Design the cover that keeps a knee or a leaning animal from pressing a robot's brake release keys, yet lets one finger reach any of them. The keys stand in a line on a flat lid, 20 mm apart, six in all. Each is up to 9.6 mm across and rises 7 mm from the lid.

They belong to a soft strip, 22 mm wide, 122 mm long and 1.5 mm thick, centred on the line. Its self-adhesive back sticks it to the lid. The lid has a 13.5 mm hole under each key, and the strip must be held down all round each hole to keep water out. Three M4 threads in the lid lie 16 mm to one side of the line, at 0, 50 and 100 mm from the first key. The place is hosed down and gets knocked. Yearly need: 800.

A flat object must meet the guard before it meets a key. I set the face 10 mm above the lid, 3 mm over the key tips, with a 13.6 mm opening for a fingertip over each key.

The strip's adhesive does the sealing, in a band at least 4.2 mm wide round each hole. The same openings can back it up. Each continues inward as a collar, 17.4 mm across, that ends 1.4 mm above the lid. The strip is 1.5 mm thick, so at nominal size every collar squeezes it by 0.1 mm round its hole. But strip and collar can each be 0.1 mm off, which leaves anything from a squeeze of 0.3 mm to a gap of 0.1 mm. The collars therefore only keep the strip from peeling away; it must be stuck down all round each hole before the guard goes on. Three 8 mm posts reach right down to the lid and take the screws, so tightening can't crush the strip further.

Six collars and three posts in a thin shell suit injection moulding, and PA6 is tough enough for knocks. The shell is 40 × 146 mm with walls of about 2.5 mm. Collars, posts and holes all taper along one direction, so a plain two-part mould without slides makes it.

The model, in build123d:

```python
"""Button guard. z = 0 lies on the lid, and the guard rises from it toward -z. The first key is at x = 142, y = 430, and the line of keys runs along +y."""

import math
from build123d import *
from build123d.topology import SkipClean

CLEAR = {3: 3.4, 4: 4.5, 5: 5.5, 6: 6.6, 8: 9, 10: 11, 12: 13.5, 16: 17.5}


def polar(radius, angles, at=(0, 0)):
    return [(at[0] + radius * math.cos(math.radians(a)), at[1] + radius * math.sin(math.radians(a))) for a in angles]


def grid(du, dv, at=(0, 0)):
    return [(at[0] + i * du / 2, at[1] + j * dv / 2) for i, j in ((1, 1), (-1, 1), (-1, -1), (1, -1))]


BUTTONS = [(142, 430 + 20 * k) for k in range(6)]
GUARD_AT, GUARD_SCREWS = (137, 480), [(126, 430), (126, 480), (126, 530)]


def xyz(axis, level, u, v):
    return Vector({"X": (level, u, v), "Y": (u, level, v), "Z": (u, v, level)}[axis])


def grown(outline, by):
    return [(u, v, r + by) for u, v, r in outline]


def belt(outline):
    """Each circle's arc of an outline: centre, radius, first angle and sweep in degrees."""
    ways = [math.degrees(math.atan2(b[1] - a[1], b[0] - a[0]) - math.acos((a[2] - b[2]) / math.dist(a[:2], b[:2])))
            for a, b in zip(outline, outline[1:] + outline[:1])]
    return [(c[:2], c[2], ways[k - 1], (ways[k] - ways[k - 1]) % (360 if c[2] > 0 else -360)) for k, c in enumerate(outline)]


def oblong(du, dv, radius, at=(0, 0), turn=0):
    spots = [Vector(p).rotate(Axis.Z, turn) for p in grid(du - 2 * radius, dv - 2 * radius)]
    return [(at[0] + p.X, at[1] + p.Y, radius) for p in spots]


def closed(runs):
    """A face inside runs of one point (a corner), two (a line) or three (an arc), joined by lines."""
    edges = []
    for run, then in zip(runs, runs[1:] + runs[:1]):
        if len(run) > 1:
            edges.append(Edge.make_three_point_arc(*run) if len(run) == 3 else Edge.make_line(*run))
        if (run[-1] - then[0]).length > 1e-6:
            edges.append(Edge.make_line(run[-1], then[0]))
    return Face(Wire(edges))


def sketch(axis, level, outline):
    return closed([[xyz(axis, level, *p) for p in polar(r, [first, first + sweep / 2, first + sweep], at)] for at, r, first, sweep in belt(outline)])


def broken(profile):
    """The corners of a profile, each with its radius or chamfer, as runs of points."""
    runs = []
    for a, b, c in zip(profile[-1:] + profile, profile, profile[1:] + profile[:1]):
        corner, edge = Vector(b[:2]), b[2] if len(b) > 2 else 0
        back, on = ((Vector(p[:2]) - corner).normalized() for p in (a, c))
        half = math.radians(back.get_angle(on)) / 2
        leg = edge / math.tan(half) if edge > 0 else -edge
        middle = [corner + (back + on).normalized() * (edge / math.sin(half) - edge)] if edge > 0 else []
        runs.append([corner + back * leg, *middle, corner + on * leg] if edge else [corner])
    return runs


def section(profile, axis="Z", at=(0, 0)):
    """Half the section of a round piece, to revolve."""
    return closed([[xyz(axis, p.Y, at[0] + p.X, at[1]) for p in run] for run in broken(profile)])


def turned(profile, axis="Z", at=(0, 0)):
    return Solid.revolve(section(profile, axis, at), 360, Axis(xyz(axis, 0, *at), xyz(axis, 1, 0, 0)))


def boss(axis, at, d, root, top, edge=3, draft=3):
    """A cast boss, d across at its top."""
    return turned([(0, root), (d / 2 + abs(top - root) * math.tan(math.radians(draft)), root), (d / 2, top, edge), (0, top)], axis, at)


def slab(axis, outline, *levels, edge=(0, 0)):
    """A loft through levels along an axis, its two ends rounded. A level is a number, (number, grow) or (number, another outline)."""
    levels = [level if isinstance(level, tuple) else (level, 0) for level in levels]
    solid = Solid.make_loft([sketch(axis, w, o if isinstance(o, list) else grown(outline, o)).outer_wire() for w, o in levels], ruled=True)
    for (w, _), radius in zip((levels[0], levels[-1]), edge):
        if radius:
            solid = solid.fillet(radius, [e for e in solid.edges() if all(abs(getattr(e @ t, axis) - w) < 1e-4 for t in (0, 0.5))])
    return solid


def cut(*solids):
    """Takes the solids out of the part that is being built, all at once."""
    builder = BuildPart._get_context(log=False)
    with SkipClean():
        builder.part = Part(builder.part.cut(*solids).solids())


with BuildPart() as guard:
    add(slab("Z", oblong(40, 146, 16, GUARD_AT), 0, (-10, -0.5), edge=(0, 2)))
    cut(slab("Z", oblong(35, 141, 13.5, GUARD_AT), 0, (-7.5, -0.4)))
    add([boss("Z", p, 17.4, -8, -1.4, 0, 1) for p in BUTTONS] + [boss("Z", p, 8, -8, 0, 0, 1) for p in GUARD_SCREWS])
    cut(*[boss("Z", p, 13.6, 1, -11, 0, 1) for p in BUTTONS], *[boss("Z", p, CLEAR[4], 1, -11, 0, 1) for p in GUARD_SCREWS])

result = guard.part
```
